A gearmotor drives a robot's leg shaft through a coupling. Your part holds the shaft's inner bearing just beyond that coupling, so that leg blows stay out of the gearhead.

Zero is the side plate's outboard face, on the shaft axis; v is up, u along the plate.

- The coupling is 30 mm across and ends at 32.5 mm. It comes through a 32 mm opening in the plate.
- The bearing, 22 x 6 mm, is fixed on the shaft and lies from 33 to 39 mm. It must be free to slide lengthwise.
- A pulley turns from 40 mm on.
- Frame posts, 8 mm thick, stand at v ±31.
- The plate has 3 mm dowels at v ±20.5, standing 5 mm proud, and M3 clearance holes beside them at u ±6. The motor's mount, behind the plate, shares both.

Worst load at the bearing: 230 N along v and 180 N along u. Twenty a year.

The bearing has to stand over a coupling that needs open space, so the part is a portal: two feet and a roof, milled from one block of 6061. One piece keeps the bore true to the dowels.

The channel is 34 mm wide, 2 mm clear of the coupling on each side, and 33.5 mm high, which leaves 1 mm above the coupling's end for the shaft's play. The roof is 5.5 mm thick and ends at 39 mm, 1 mm short of the pulley. Its 22 mm bore has no lip, so the bearing can float.

The feet are 7 mm thick and end at v ±24, 3 mm from the posts. Each takes 115 N at 36 mm, or 4.1 N m. Even with all three holes taken off the width, that is about 41 MPa, and the load along u adds less than 10.

Each foot has a dowel hole between two M3 threads 9 mm deep: one for the plate's screw, one for the motor mount's. The motor can thus leave while the bridge stays.

CAD program (CadQuery, mm):

```python
"""Bearing bridge."""

import cadquery as cq

LEAD = 0.4  # lead-in chamfers
TAP_RUN_OUT = 2  # core hole beyond a blind thread
FIT = 0.02  # play of the dowels in their holes
BEARING_OD = 22
BRIDGE_H, BRIDGE_CHANNEL, BRIDGE_GAP, BRIDGE_R = 39, 33.5, 34, 3  # the channel leaves the coupling's hub room for the shaft's end play
BRIDGE_CORNERS = ((15, 8), (9.5, 24))
BRIDGE_V = 20.5
BRIDGE_SCREW_U = 6
BRIDGE_TAP = 9
DOWEL_D = 3
DOWEL_DEPTH = 5
BRIDGE_SCREWS, MOUNT_SCREWS = ([(u, -BRIDGE_V), (u, BRIDGE_V)] for u in (-BRIDGE_SCREW_U, BRIDGE_SCREW_U))
BRIDGE_HOLES = BRIDGE_SCREWS + MOUNT_SCREWS
DOWELS = [(0, -BRIDGE_V), (0, BRIDGE_V)]


def holes(places, diameter, depth):
    """Holes along z, from the foot upward."""
    return cq.Workplane("XY").pushPoints(places).circle(diameter / 2).extrude(depth)


(a, b), (c, d) = BRIDGE_CORNERS
bridge = (
    cq.Workplane("XY")
    .polyline([(a, b), (c, d), (-c, d), (-a, b), (-a, -b), (-c, -d), (c, -d), (a, -b)])
    .close()
    .extrude(BRIDGE_H)
    .edges("|Z")
    .fillet(BRIDGE_R)
    .cut(cq.Workplane("XY").box(2 * BRIDGE_GAP, BRIDGE_GAP, BRIDGE_CHANNEL, centered=(True, True, False)))
    .faces(">Z")
    .workplane(origin=(0, 0, 0))
    .cskHole(BEARING_OD, BEARING_OD + 2 * LEAD, 90)
    .cut(holes(BRIDGE_HOLES, 3, BRIDGE_TAP))
    .cut(holes(BRIDGE_HOLES, 2.5, BRIDGE_TAP + TAP_RUN_OUT))
    .cut(holes(DOWELS, DOWEL_D + FIT, DOWEL_DEPTH + 1.5))
)

result = bridge
```
